- The rider turns this with two fingers, often wet or gloved, to tighten a bicycle brake's cable.
- It rests on a round boss, 12.5 mm across. A rib 1 mm wide and 0.6 mm high runs straight across the boss; the wheel should click on it and stay put.
- Through its middle goes an M6 x 1 screw that can slide but not turn. The screw widens to 7.8 mm at 7.7 mm above the boss, when fully down.
- A standard rubber ring, 10 mm bore and 2.5 mm thick, is to give the grip.
- The cable presses the wheel on the boss with up to 800 N.
- Outdoors, with salt; 100,000 a year.

The height is set by the screw's wide end: 7.5 mm leaves 0.2 mm. All of it is threaded, so the 800 N is spread over as many turns as possible.

Three V grooves cross the underside and make six notches, so one click moves the cable 1/6 mm. They are 1.2 mm deep, twice the height of the rib. The wheel's face therefore sits on the boss and the rib carries no load.

The body is 12.6 mm across, to match the boss. The rubber ring stretches into a groove of 10.5 mm diameter and stands out to 15.5 mm, so fingers meet rubber first. The edge below it is tapered.

Brass suits a thread that is turned by hand for years in salt. The wheel is turned, grooved and tapped from bar, then notched and nickel plated.

The part in CadQuery (millimetres):

```python
"""Adjuster wheel."""

import cadquery as cq

M6 = 6
WHEEL_D, WHEEL_H, NOTCHES, NOTCH_DEPTH, RING_BORE, RING_CORD, RING_Z = 12.6, 7.5, 6, 1.2, 10.5, 2.5, 5.2

WHEEL = [(WHEEL_D / 2 - 0.8, 0), (WHEEL_D / 2, 2), (WHEEL_D / 2, WHEEL_H - 0.4), (WHEEL_D / 2 - 0.4, WHEEL_H)]

wheel = (
    cq.Workplane("XZ")
    .polyline([(M6 / 2, 0), *WHEEL, (M6 / 2, WHEEL_H)])
    .close()
    .revolve(360, (0, 0, 0), (0, 1, 0))
)

ring = (
    cq.Workplane("XY", origin=(0, 0, RING_Z - RING_CORD / 2))
    .circle(WHEEL_D)
    .circle(RING_BORE / 2)
    .extrude(RING_CORD)
)
wheel = wheel.cut(ring)

notch = (
    cq.Workplane("XZ")
    .polyline([(-NOTCH_DEPTH, 0), (NOTCH_DEPTH, 0), (0, NOTCH_DEPTH)])
    .close()
    .extrude(WHEEL_D, both=True)
)
for i in range(NOTCHES // 2):
    wheel = wheel.cut(notch.rotate((0, 0, 0), (0, 0, 1), i * 360 / NOTCHES))

result = wheel
```
